Please design the floor of a tracked stair carrier's welded hull. The datum is the hull's centre line, midway between its axles, with y running aft.

The side walls' inner faces are 268 mm apart. The floor runs from the nose plate at y −757.6 to the tail frame at y 722. Bulkheads 5 mm thick stand on it at y −215 and 430, with their lower corners cut off by 10 mm to let water pass, and each of the three bays must let water out.

Two 26 kg batteries are held down by M6 rods at x ±99, y −52 and 267. Their trays cover x ±91. An electrical plate takes M6 screws at x ±110, y 470 and 603. It covers x ±122 up to y 615, then x ±101 up to y 719. In a jolt the batteries press down with 1,020 N together.

The site is wet and dusty. We need 60 a year.

A flat plate does this job, so I laser-cut it from 6 mm S235, 268 by 1,479.6 mm, to weld between the walls. No folds are needed, because the walls stiffen both long edges.

The thickness gives the eight M6 holes a full diameter of thread. Rods and screws then go straight into the floor, with no nuts underneath to catch on steps.

Fourteen 10 mm drains lie in pairs at x ±116: three pairs in the front bay and two in each of the others. At that distance they miss the battery trays, and 13 mm of plate remains between hole and wall for the weld. The last two pairs are at y 640 and 708, where the electrical plate has narrowed and leaves them open. With the nose down on stairs, water at the front of the middle and rear bays runs through the bulkheads' cut corners to the drains ahead.

The model, in CadQuery:

```python
"""Belly plate."""

import cadquery as cq

SIDES = (1, -1)  # left, right
PITCH, LINKS, TEETH = 63.5, 55, 12
WHEELBASE = (LINKS - TEETH) * PITCH / 2
DRIVE_Y = -WHEELBASE / 2
PLATE = 6
HULL_X = 140
BAY_X = HULL_X - PLATE
NOSE_Y = DRIVE_Y - 75
TAIL_Y = 722
DRAIN_D, DRAIN_X, DRAINS_Y = 10, 116, (-732, -400, -232, 108, 413, 640, 708)  # in all three bays, clear of battery trays and electrical plate
BATTERIES_Y = (-52, 267)
TIE_X = 99
TRAY_PLATE_SCREWS = [(x, y) for x in (-110, 110) for y in (470, 603)]
TIE_RODS = [(s * TIE_X, y) for y in BATTERIES_Y for s in SIDES]

result = (
    cq.Workplane("XY")
    .center(0, (NOSE_Y + TAIL_Y) / 2)
    .rect(2 * BAY_X, TAIL_Y - NOSE_Y)
    .extrude(PLATE)
    .faces(">Z")
    .workplane(origin=(0, 0, PLATE))
    .pushPoints([(s * DRAIN_X, y) for s in SIDES for y in DRAINS_Y])
    .hole(DRAIN_D)
    .faces(">Z")
    .workplane(origin=(0, 0, PLATE))
    .pushPoints(TIE_RODS + TRAY_PLATE_SCREWS)
    .hole(6)  # M6
)
```
